Inside each lift motor of a drone, a shaft is pressed through two ball bearings that sit in an aluminium hub. Something has to back up the first inner ring during pressing, and keep the two inner rings the right distance apart afterwards.

The shaft measures 15.005 mm. The inner rings are 15 mm in bore and 20.4 outside, and only they may be touched. The hub's shoulders hold the outer rings 47.5 mm apart, and the hub's bore between them is 29.5 mm. In flight the hub runs up to 60 K above the temperature at assembly. The part turns with the shaft, at up to 2,500 rpm. The yearly need is 160,000.

A plain ring does this, faced and parted from 6061-T6 tube.

The length is 47.5 mm, the same as the distance between the hub's shoulders. The far inner ring must stand on a sleeve in the press, no wider than the ring itself. The force then runs through the inner rings and the spacer into the sleeve, and does not load the balls sideways. Without the sleeve it would go through the far bearing's balls and push that bearing out of the hub.

The material follows from the heat. Over 60 K an aluminium hub grows about 0.03 mm more across this length than steel would: 47.5 × 60 × 12 × 10⁻⁶. A steel spacer would let that difference load the bearings; an aluminium one grows with the hub.

The bore is 15.2 mm and slides over the shaft with about 0.1 mm each side. The outside is 18 mm, inside the 20.4 mm of the inner rings, so it cannot rub on the seals. That leaves a 1.4 mm wall and 73 mm² to take the pressing force.

Until the shaft arrives, nothing on the part centres it. In the hub's 29.5 mm bore it can lie 5.75 mm to one side, where the shaft's end would strike it. So the press has a 14.9 mm guide pin, and the hub is set down over it with both bearings and the spacer already inside. A flat-ended pin would strike the spacer too, since the edge of its bore can lie only 7.6 − 5.75 = 1.85 mm from the axis. The pin's nose therefore tapers to 3 mm across, over a length of 6 mm, and slides the spacer into line. The nose is shorter than the far bearing's 9 mm, so the full diameter is already in that bearing's ring, and centred by it, when the tip reaches the spacer. Behind the nose, the full diameter reaches through both bearings and the spacer: 47.5 + 2 × 9 = 65.5 mm. The pin is loose in the rings, so a spring below holds it up. The shaft's hollow end, 10 mm in bore, takes in the tip of the nose and pushes the pin out ahead of itself, through the sleeve.

The model, in build123d, has only the spacer; the sleeve, the guide pin and its spring belong to the press:

```python
"""Bearing spacer. Backs the upper inner ring while the shaft is pressed in; being aluminium, it grows with the hub.
A guide pin in the press centres it until the shaft arrives."""

from build123d import *

MOTOR_BEARING = (15, 20.4, 32, 9)  # 6002 2RS C3: bore, inner ring, outside, width
MOTOR_FOOT = 37.5
STATOR_Z = 70
STATOR_H = 33
HUB_TOP = STATOR_Z + STATOR_H
SPACER_D, SPACER_BORE, SPACER_L = 18, 15.2, HUB_TOP - MOTOR_FOOT - 2 * MOTOR_BEARING[3]  # as long as the hub's shoulders are apart
UP = (0, 0, 1)


def point(frame, *xyz):
    return (frame * Pos(*xyz)).position


def way(frame, *xyz):
    return point(frame, *xyz) - frame.position


def rect(x0, x1, y0, y1):
    return [(x0, y0), (x1, y0), (x1, y1), (x0, y1)]


def anticlockwise(points):
    return points if sum(a[0] * b[1] - b[0] * a[1] for a, b in zip(points, points[1:] + points[:1])) > 0 else points[::-1]


def outline(points, r=0):
    with BuildSketch() as sketch:
        Polygon(*anticlockwise(points), align=None)
        if r:
            fillet(sketch.vertices(), r)
    return sketch.face()


def turned(profile, at=Pos(), mode=Mode.ADD):
    """A profile of (radius, z) revolved about z."""
    revolve(at * Plane.XZ.location * outline(profile), Axis(at.position, way(at, *UP)), mode=mode)


bore = SPACER_BORE
outside = SPACER_D
high = SPACER_L

with BuildPart() as ring:
    turned(rect(bore / 2, outside / 2, 0, high))

result = ring.part
```
